- Guide rod for a sliding carriage; two lie one above the other between the same end walls. 600 a year.
- Datum: inner face of the left wall. The right wall's inner face is 316 mm away. Both are 1.5 mm steel.
- Left wall: reamed hole of 7 mm, reached from outside by an M4 screw with a washer.
- Right wall: reamed hole of 10 mm, through which the rod is put in. A cover stands 4.3 mm outside this wall.
- Carriage: plain bushes of 10 mm bore, PTFE-lined or acetal, running dry.
- Load at mid-span: on the upper rod 10.3 N down and 7.3 N sideways at once, on the lower rod 7.3 N sideways.
- The rod must be held from turning while its screw is tightened.
- Solvent vapour; no oil.

Since the rod enters from the right, everything to the left must pass a 10 mm hole. So it is a plain 9.95 mm bar with a smaller spigot, 6.97 mm across, at its left end.

The spigot is 1.3 mm long, shorter than the 1.5 mm wall. The M4 screw therefore clamps the wall between washer and shoulder, and does not bottom on the spigot. At the right the rod is free to slide in its hole, so it does not force the walls apart. It ends 3.5 mm outside, clear of the cover, with two flats 8 mm apart for a spanner.

Stainless 303 turns well and needs no plating against vapour. Both ends are turned, the flats milled, and the running surface is ground centreless for the dry bushes. The upper rod's two loads add up to √(10.3² + 7.3²) = 12.6 N. At mid-span this bends it by 12.6 × 316³ / (48 × 193,000 × 481) = 0.09 mm.

The model, in build123d:

```python
"""X rod, drawn along z, which points to the right wall. The origin is midway between the walls: the left wall's inner face is at z = -158."""

from math import radians, tan
from build123d import *

SHEET = 1.5
PITCH = {2.5: 0.45, 3: 0.5, 4: 0.7, 5: 0.8, 6: 1.0}
LEAD_IN = 0.3
WALL_X = 158
WALL_OUT = WALL_X + SHEET
ROD_D = 10
ROD_PLAY = 0.05
ROD_CHAMFER, ROD_THREAD, ROD_STUB, ROD_FLATS, FLAT_L = 0.5, 13, 3.5, 8, 3
SPIGOT_D, SPIGOT_PLAY, SPIGOT_L = 7, 0.03, SHEET - 0.2
DOWN = (0, 0, -1)
RIGHT = (1, 0, 0)
REAR = (0, 1, 0)
HUNG = (Align.CENTER, Align.CENTER, Align.MAX)
CUT = Mode.SUBTRACT


def facing(point, way, across=None):
    """A place whose z points along way."""
    return Plane(origin=point, z_dir=way, x_dir=across or (REAR if way[0] else RIGHT)).location


def slab(x, y, z, mode=Mode.ADD):
    """A block between two values on each axis."""
    with Locations((sum(x) / 2, sum(y) / 2, sum(z) / 2)):
        Box(abs(x[1] - x[0]), abs(y[1] - y[0]), abs(z[1] - z[0]), mode=mode)


def about(half, middle=0):
    return middle - half, middle + half


def holes(spots, way, d, depth, lead=0, point=False):
    """Holes into a face that looks along way, with a lead-in and a drill's point if asked."""
    with Locations(*[facing(spot, way) for spot in spots]):
        Cylinder(d / 2, depth, align=HUNG, mode=CUT)
        if lead:
            Cone(d / 2, d / 2 + lead, lead, align=HUNG, mode=CUT)
        if point:
            with Locations((0, 0, -depth)):
                Cone(0, d / 2, d / 2 / tan(radians(59)), align=HUNG, mode=CUT)


def tapped(spots, way, d, depth):
    """Blind threads, drilled three pitches deeper."""
    holes(spots, way, d, depth)
    holes(spots, way, d - PITCH[d], depth + 3 * PITCH[d], point=True)


def outline(plane, corners):
    """A polygon; a third number rounds that corner."""
    with BuildSketch(plane) as shape:
        Polygon(*[c[:2] for c in corners], align=None)
        for c in corners:
            if len(c) > 2:
                fillet(shape.vertices().sort_by_distance((c[0], c[1], 0))[0], c[2])
    return shape.sketch


def turned(profile):
    """Revolves (radius, z) corners about z."""
    revolve(outline(Plane.XZ, profile), Axis.Z)


ROD_ENDS = (-WALL_X - SPIGOT_L, WALL_OUT + ROD_STUB)

r, spigot, c, (left, right) = (ROD_D - ROD_PLAY) / 2, (SPIGOT_D - SPIGOT_PLAY) / 2, ROD_CHAMFER, ROD_ENDS
with BuildPart() as rod:
    turned([(0, left), (spigot - LEAD_IN, left), (spigot, left + LEAD_IN), (spigot, -WALL_X), (r - c, -WALL_X), (r, c - WALL_X), (r, right - c), (r - c, right), (0, right)])
    for side in (-1, 1):  # flats to hold it by while its screw is tightened
        slab((side * ROD_FLATS / 2, side * ROD_D), about(ROD_D), (right - FLAT_L, right), CUT)
    tapped([(0, 0, left)], DOWN, 4, ROD_THREAD)

result = rod.part
```
